Four of our motors hang upside down under their arms, and each needs a hub for two folding blades. Take the motor's end face as datum.

A 16 mm shaft pilot stands 10 mm out of that face, with four M5 threads on a 34 mm circle around it. The blade pivots are 55 mm either side of the axis. The middle of each blade root must lie 37.5 mm from the face, because these blades bend toward the arm under load. A root is 13 mm thick and 40 mm wide. With its washers and spring it fills a 16.1 mm gap, closed by a flat plate on the far side. An M8 screw runs through each pivot, inside a steel bush 12 mm across and 16.1 mm long on which the root turns. Blades must swing about 115 degrees each way and then stop.

Loads are 540 N thrust, 35 N m, and about 6.2 kN pull per blade at 2,300 rpm. 240 a year, outdoors.

Two blades pulling 6.2 kN each want one stiff piece between them, so I mill the hub from solid 7075, then tumble and anodise it.

A 48 mm foot stands 21 mm high on the motor and carries the blades out to the required plane. On it lies a 9 mm bar with rounded ends of 19 mm radius, tapped M8 at each pivot. A central pillar rises 16.1 mm above the bar and supports the plate under the M5 screws. The pivot bushes are as long and support it under the M8 screws, 25 mm beyond the pillar, where the plate alone would bend. So the blade roots keep their gap however hard the screws are drawn.

The pillar is also the stop. Its radius is 30 mm and half a blade root is 20 mm, so they touch when the blade's centreline passes 50 mm from the axis. With the pivot at 55 mm, that happens at 115 degrees.

A reamed 16 mm hole centres the hub on the shaft. Above the pilot a 24 mm hollow takes out weight and stays inside the four screw holes.

The part in CadQuery (millimetres):

```python
"""Hanging hub. The motor's end face lies at z = 71 here, and z points away from the motor."""

import math
import cadquery as cq

SIDES = (1, -1)
CLEAR = {3: 3.4, 4: 4.5, 5: 5.5, 6: 6.6, 8: 8.4}
LEAD_IN = 0.5


def sin(degrees):
    return math.sin(math.radians(degrees))


def cos(degrees):
    return math.cos(math.radians(degrees))


def polar(radius, degrees):
    return radius * cos(degrees), radius * sin(degrees)


SHAFT_PILOT_D = 16
SHAFT_TOP = 96
BELL_TOP = 86
PIVOT_R = 55
HUB_SCREWS = [polar(17, 45 + 90 * k) for k in range(4)]
HUB_FOOT_D = 48
HUB_FOOT = 6
HUB_BAR_T = 9
HUB_END_R = 19
HUB_W = 46
HUB_PILLAR_D = 60
HUB_HOLLOW_D, HUB_DROP = 24, 15  # a hanging hub has a longer foot, for its blades cone toward the arm
BLADE_ROOT_T = 13
WASHER_T = 1
SPRING_FITTED = 1.1
HUB_BAR_TOP = BELL_TOP + HUB_FOOT + HUB_BAR_T
HUB_TOP = HUB_BAR_TOP + BLADE_ROOT_T + 2 * WASHER_T + SPRING_FITTED


def level(z):
    return cq.Workplane("XY", origin=(0, 0, z))


PIVOTS = [(s * PIVOT_R, 0) for s in SIDES]


def hub_hollow(sole):
    """The floor of the hollow above the shaft's pilot."""
    return sole + SHAFT_TOP - BELL_TOP


def flatted_round(d, z0, z1):
    """A round pillar with flats at the hub's width."""
    return level(z0).circle(d / 2).extrude(z1 - z0).intersect(level(z0).rect(d, HUB_W).extrude(z1 - z0))


sole = BELL_TOP - HUB_DROP

underside = HUB_BAR_TOP - HUB_BAR_T
hub = (
    level(underside)
    .moveTo(PIVOT_R, HUB_END_R)
    .lineTo(HUB_PILLAR_D / 2, HUB_W / 2)
    .lineTo(-HUB_PILLAR_D / 2, HUB_W / 2)
    .lineTo(-PIVOT_R, HUB_END_R)
    .threePointArc((-PIVOT_R - HUB_END_R, 0), (-PIVOT_R, -HUB_END_R))
    .lineTo(-HUB_PILLAR_D / 2, -HUB_W / 2)
    .lineTo(HUB_PILLAR_D / 2, -HUB_W / 2)
    .lineTo(PIVOT_R, -HUB_END_R)
    .threePointArc((PIVOT_R + HUB_END_R, 0), (PIVOT_R, HUB_END_R))
    .close()
    .extrude(HUB_BAR_T)
    .union(flatted_round(HUB_FOOT_D, sole, underside))
    .union(flatted_round(HUB_PILLAR_D, HUB_BAR_TOP, HUB_TOP))
)

# the shaft's pilot, with the hollow above it and a lead-in at its mouth
hub = (
    hub.copyWorkplane(level(HUB_TOP))
    .cboreHole(SHAFT_PILOT_D, HUB_HOLLOW_D, HUB_TOP - hub_hollow(sole))
    .faces("<Z")
    .edges(cq.selectors.RadiusNthSelector(0))
    .chamfer(LEAD_IN)
)

hub = hub.copyWorkplane(level(HUB_TOP)).pushPoints(HUB_SCREWS).hole(CLEAR[5])
hub = hub.copyWorkplane(level(HUB_BAR_TOP)).pushPoints(PIVOTS).hole(8)

result = hub
```
